A toggle link in crimping pliers is a pack of three plates: a 2.8 mm toothed plate in the middle and one of these on each side. The pack works in a gap of 5.9 mm. It turns on a 5.89 mm pin at one end and a 6.89 mm pin at the other, 23.1 mm apart, and pushes them apart with up to 3.6 kN, shared in proportion to thickness. Beside the smaller pin the round eye of the jaw, 7.5 mm in radius, has its centre 17.1 mm away. Each tool has two, so the yearly need is 100,000.

The middle plate leaves 3.1 mm of the gap, so two plates of 1.4 mm fill it and keep 0.3 mm free for running. They widen the bearing on both pins from 2.8 to 5.6 mm.

Each plate takes a quarter of the thrust, 900 N. On the smaller pin that is a bearing pressure of 900 / (5.89 × 1.4) = 109 MPa. The plate is C45, blanked, reamed and hardened for the sake of its holes, which are 6 and 7 mm and give the pins 0.11 mm of play.

The outline is a plain slot shape with 7.2 mm ends. That leaves 2.4 mm to the jaw's eye, and both faces are alike, so the plate can go on either side of the pack. The two holes differ by only 1 mm, and the fitter must not swap the ends.

CAD program (OpenSCAD, mm):

```openscad
// Link plate.

$fn = 96;

function polar(radius, angle) = radius * [cos(angle), sin(angle)];

C = [40, -16];
D = [47.3, 5.7];
THROW = polar(0.35, 130); // of the eccentric, at its working setting
E = D + THROW;
PIN = 6;
ECCENTRIC = 7;
LINK_EYE = 7.2;
LINK_PLATE = 1.4; // each side of the ratchet plate

link = E - C;

module plate() {
    rotate(atan2(link.y, link.x))
        linear_extrude(LINK_PLATE)
            difference() {
                hull() {
                    circle(r = LINK_EYE);
                    translate([norm(link), 0]) circle(r = LINK_EYE);
                }
                circle(d = PIN);
                translate([norm(link), 0]) circle(d = ECCENTRIC);
            }
}

plate();
```
